When the shooter pushes a rifle forward on its rest, the tip of the fore-end must meet something firm, always at the same place.

- Datum: the flat top of a sliding clamp, z = 0. The flat is 14.3 mm across.
- From it rises a plain round stem, 7.95 mm in diameter and 16 mm high. The part is carried by this stem and must be removable with a hexagon key.
- The fore-end's underside lies at z = 25.6. At least 15 mm of height above that must be there to meet it.
- The barrel may pass as low as z = 55.
- Push: 100 N forward, at the top in the worst case.
- It must not cut into the stock's finish.
- Used outdoors in damp weather, 300 a year.

The fore-end needs contact up to z = 40.6 and the barrel passes at 55. A post 46 mm tall offers 20 mm of contact and stays 9 mm under the barrel.

It is a plain round bar of 6061 aluminium, 16 mm in diameter, turned and anodised black. A round face meets the stock the same way however the post is turned, and the top edge has a 1 mm chamfer.

The 8 mm hole is 18 mm deep, 2 mm more than the stem, so the post stands on the flat and not on the stem's end. Around it, 4 mm of wall holds an M4 thread for a set screw, 9 mm up, near the middle of the stem. 100 N at the top makes 4.6 Nm at the foot, about 12 MPa in the bored section, so strength does not govern.

The model, in CadQuery:

```python
"""Stop post."""

import cadquery as cq

edge = 0.5
ball_stem_d = 8
ball_stem_l = 16
post_d, post_l, post_screw_m, post_screw_h = 16, 46, 4, 9

post = (
    cq.Workplane("XY")
    .circle(post_d / 2)
    .extrude(post_l)
    .faces("<Z")
    .chamfer(edge)
    .faces(">Z")
    .chamfer(1)
    .faces("<Z")
    .workplane()
    .hole(ball_stem_d, ball_stem_l + 2)
)

screw_hole = (
    cq.Workplane("XZ", origin=(0, 0, post_screw_h))
    .circle(post_screw_m / 2)
    .extrude(post_d / 2)
)

result = post.cut(screw_hole)
```
